At each end of its stroke, the piston of a 10 mm air cylinder lands on this part.

Requirements, measured from the piston's end face:
- It sits on a hub 5.6 mm across and 1.3 mm long. The hub has a groove next to the face, 0.9 mm wide with a 5.0 mm root. It must stay on without glue, and the hub must not strike first.
- The piston's face backs it up to 9 mm diameter.
- It lands on a flat metal wall with a hole in the middle, 6.2 mm across at one end of the stroke and 6.4 mm at the other.
- Each stop: 0.03 J, with 55 N of air force still pushing. It may give at most 0.6 mm, or a seal runs over an air hole.
- The piston must start again from rest at 0.6 bar, with air arriving around the rim in the 10 mm barrel.
- Greased, -10 to 60 °C.
- 120,000 a year.

The stop needs a tough, springy ring, and the quantity pays for a mould: injection-moulded TPU of about 90 Shore A, modulus near 30 MPa.

The ring is 9 mm across, as far as the piston backs it, and 1.5 mm thick, so it stands 0.2 mm proud of the hub. Around the 6.2 mm hole about 29 mm² touches the wall, which makes 30 x 29 / 1.5 = 580 N/mm. The stop then peaks at about 250 N and 0.43 mm, inside the 0.6 mm allowed.

Pressed flat, it would leave the air only 15 mm² around the rim, or 0.9 N at 0.6 bar. Four radial channels, 0.8 mm wide and 0.4 mm deep, let air under the whole face.

A bead 0.7 mm long at the back narrows the hole to 5.0 mm and snaps into the hub's groove. It is a plain step, so a stepped pin drawn toward the striking face forms it without an undercut. The channels draw the same way.

The part in CadQuery (millimetres):

```python
"""Bumper."""

import cadquery as cq

HUB_D = 5.6
HUB_ROOT = 5
BUMPER_D, BUMPER_T, BEAD_W = 9, 1.5, 0.7
CHANNELS, CHANNEL_W, CHANNEL_DEPTH = 4, 0.8, 0.4  # let air under a seated bumper

bumper = (
    cq.Workplane("XY")
    .circle(BUMPER_D / 2)
    .extrude(BUMPER_T)
    .faces(">Z")
    .workplane()
    # the bead that keys into the piston's hub
    .cboreHole(HUB_ROOT, HUB_D, BUMPER_T - BEAD_W)
    .faces(">Z")
    .workplane(origin=(0, 0, BUMPER_T))
    .polarArray(BUMPER_D / 2, 180 / CHANNELS, 360, CHANNELS)
    .rect(BUMPER_D / 2, CHANNEL_W)
    .cutBlind(-CHANNEL_DEPTH)
)

result = bumper
```
